Inside the dry housing of a small underwater vehicle, a 310 g battery pack stands on a flat lid and must not slide endways; we need ten of these end stops a year, two per vehicle. Measured from the pack's end face (56 mm wide, 38 mm high), the nearest edges of two nylon hexagon pillars, 5.5 mm across flats, stand 16.3 mm away, 16 mm to either side of the middle. The battery leads leave the end face with their underside 17 mm above the lid and must stay free. A hard pull on the vehicle's rope gives about 5 g, or 15 N from the pack, and the pack's wrapping must not be dented.

The pack needs a soft stop that reaches both pillars and stays under the leads. A block of closed-cell foam does this. It is 17 mm long in a 16.3 mm gap, so it sits with 0.7 mm of squeeze and takes up the pack's tolerance.

It is 44 mm wide, which covers both pillars (37.5 mm over their outer flats) with some to spare. Its 12 mm height leaves 5 mm under the leads. Spread over 44 × 12 mm, 15 N is only 0.03 MPa on the wrapping.

The outline is a plain rectangle with 3 mm corners, laser-cut from 12 mm sheet, so ten a year need no tool.

CAD program (FreeCAD, mm):

```python
"""Battery buffer. Fills the gap between one end of the battery and two pillars.

The origin is the middle of its underside, which stands on the lid; X runs along the pack, from its end face to the pillars.
"""

import FreeCAD as App
import Part
from FreeCAD import Vector

BUFFER = (17, 44, 12)


def pad(size, r):
    """A block standing on the XY plane, centred on the origin, with round upright corners."""
    block = Part.makeBox(*size, Vector(-size[0] / 2, -size[1] / 2, 0))
    upright = [e for e in block.Edges if e.BoundBox.ZLength > size[2] / 2]
    return block.makeFillet(r, upright)


result = pad(BUFFER, 3)
Part.show(result)
```
